- The visible end panel at the tail of a delivery vehicle, with its light and its emergency stop. Datum: the centreline, heights from the floor, depth outward from the panel's rim.
- It fills an opening in the aluminium body, 636 mm wide, from the deck's lip at height 308 down to a bumper tray at 96. A 45 degree bevel takes 13 mm off each of the opening's upper corners. The body ends 16 mm outside the rim, and the bumper's front is at 128 mm.
- It is clamped against a steel rail, whose face is 2.5 mm outside the rim at heights 198 to 236. Four M4 screws come through from behind at ±50 and ±190 mm, height 207, into a lamp lens of 424 × 38 mm.
- The lamp's lead comes through at height 225, in the middle.
- A 2.4 GHz antenna sticks to its back.
- The stop button needs a 22.3 mm hole and 30 mm behind the panel, and must be easy to hit from above.
- Sun, rain and knocks; 100 a year.

An antenna behind the panel rules out metal, and 100 a year rules out an injection mould. Vacuum-formed ASA sheet needs only a simple tool and keeps its colour in the sun. The form has about 1.7 times the area of its outline, so 3 mm sheet would thin to under 1.8 mm on average. It takes 5 mm sheet, which comes out at about 2.9 mm on average, near the 3 mm drawn, and thinner in the recess's corners.

The panel is 634 mm wide and runs from height 100 to 307, so its rim passes through the opening with 1 mm to spare at the top and sides, and 2 mm at the bevels, where its own corners are rounded by 24 mm. In place, the body's lip is 14 mm or more outside the rim, where the draft leaves a gap of 1.7 mm. It bulges out to 53 mm, still 75 behind the bumper's front. In the middle a recess drops back to the rail: its floor is 444 × 96 mm, room for the lens with the antenna's place below it. The recess walls flare by 19 degrees or more and the outer sides have 3 degrees of draft, so the sheet leaves the tool. Its outer edges are rounded by 8 mm.

The brow above the recess leans back 40 degrees. The stop button's hole is there at height 288, so the button faces up toward a hand. That hole, four of 4.5 mm for the screws and one of 10 mm for the lead are drilled after forming.

CAD program (CadQuery, mm):

```python
"""Rear fascia."""

import math
import cadquery as cq

CLEAR = {3: 3.4, 4: 4.5, 5: 5.5, 6: 6.6}  # clearance holes for metric screws
END_X = 620
TUBE = 25
PLATE_T = 4
FASCIA_X, FASCIA_T, FASCIA_DRAFT = 634, 3, 3
FASCIA_W, FASCIA_Z, FASCIA_CORNERS = 634, (100, 307), (36, 24)
BROW_Z, BROW_DEPTH, BROW_SLOPE = 269, 53, 40
CHIN_Z, CHIN_DEPTH, CHIN_SLOPE = 116, 45, 45
FASCIA_EDGE_R, FASCIA_CREASE_R = 8, 12
RECESS_W, RECESS_Z, RECESS_R, RECESS_FLARE = 444, (146, 242), 12, (59, 22, 19)  # flare of the sides, sill and head
RECESS_FLOOR = END_X + TUBE / 2 + PLATE_T + FASCIA_T - FASCIA_X
STOP_Z = 288
STOP_HOLE = 22.3
STOP_DEPTH = BROW_DEPTH - (STOP_Z - BROW_Z) * math.tan(math.radians(BROW_SLOPE))
LENS_SCREW_YS = (-190, -50, 50, 190)
LENS_SCREW_Z = 207
LAMP_Z = 225
LAMP_HOLE = 10


def rounded_frame(depth, width, low, high, radii):
    return (
        cq.Sketch()
        .rect(width, high - low)
        .vertices("<Y")
        .fillet(radii[0])
        .reset()
        .vertices(">Y")
        .fillet(radii[1])
        .reset()
        .moved(cq.Location(cq.Vector(0, (low + high) / 2, depth)))
    )


def fascia_form(inset):
    """The solid form of a fascia, smaller all round by inset. x is across, y up and z outward."""
    reach = BROW_DEPTH + 7
    flares = [math.tan(math.radians(angle)) for angle in RECESS_FLARE]
    sections = []
    for depth in (RECESS_FLOOR - inset, reach):
        side, sill, head = (flare * (depth - RECESS_FLOOR) + inset * math.hypot(1, flare) for flare in flares)
        sections.append(rounded_frame(depth, RECESS_W + 2 * side, RECESS_Z[0] - sill, RECESS_Z[1] + head, (RECESS_R + inset,) * 2))
    recess = cq.Workplane("XY").placeSketch(*sections).loft(ruled=True).faces("<Z").edges().fillet(2 + inset)

    brow, chin = (100 * math.tan(math.radians(slope)) for slope in (BROW_SLOPE, CHIN_SLOPE))
    profile = (
        cq.Workplane("YZ")
        .polyline([
            (CHIN_Z - 100, -100),
            (BROW_Z + 100, -100),
            (BROW_Z + 100, BROW_DEPTH - brow),
            (BROW_Z, BROW_DEPTH),
            (CHIN_Z, CHIN_DEPTH),
            (CHIN_Z - 100, CHIN_DEPTH - chin),
        ])
        .close()
    )
    if inset:
        profile = profile.offset2D(-inset, "intersection")
    front = (
        profile.extrude(FASCIA_W, both=True)
        .edges("|X")
        .filter(lambda edge: edge.Center().z > 0)
        .fillet(FASCIA_CREASE_R - inset)
    )

    frame = rounded_frame(0, FASCIA_W - 2 * inset, FASCIA_Z[0] + inset, FASCIA_Z[1] - inset, [r - inset for r in FASCIA_CORNERS])
    form = cq.Workplane("XY").placeSketch(frame).extrude(reach, taper=FASCIA_DRAFT).intersect(front)
    # round the outline of the front, leaving out the creases that run across it
    form = (
        form.faces()
        .filter(lambda face: face.normalAt().z > 0.3)
        .edges()
        .filter(lambda edge: abs(edge.Center().x) > 1 or not CHIN_Z - 6 < edge.Center().y < BROW_Z + 6)
        .fillet(FASCIA_EDGE_R - inset)
        .cut(recess)
    )
    mouth = form.faces("%PLANE").filter(lambda face: len(face.innerWires()) == 1).val()
    return form.newObject(mouth.innerWires()[0].Edges()).fillet(4 - inset)


STOP_SEAT = cq.Plane(
    origin=(0, STOP_Z, STOP_DEPTH),
    xDir=(1, 0, 0),
    normal=(0, math.sin(math.radians(BROW_SLOPE)), math.cos(math.radians(BROW_SLOPE))),
)

lens_screws = (
    cq.Workplane("XY")
    .pushPoints([(y, LENS_SCREW_Z) for y in LENS_SCREW_YS])
    .circle(CLEAR[4] / 2)
    .extrude(RECESS_FLOOR + 1)
)
lamp = cq.Workplane("XY").center(0, LAMP_Z).circle(LAMP_HOLE / 2).extrude(RECESS_FLOOR + 1)
stop = cq.Workplane(STOP_SEAT).circle(STOP_HOLE / 2).extrude(FASCIA_T + 1, both=True)

result = fascia_form(0).cut(fascia_form(FASCIA_T)).cut(lens_screws).cut(lamp).cut(stop)
```
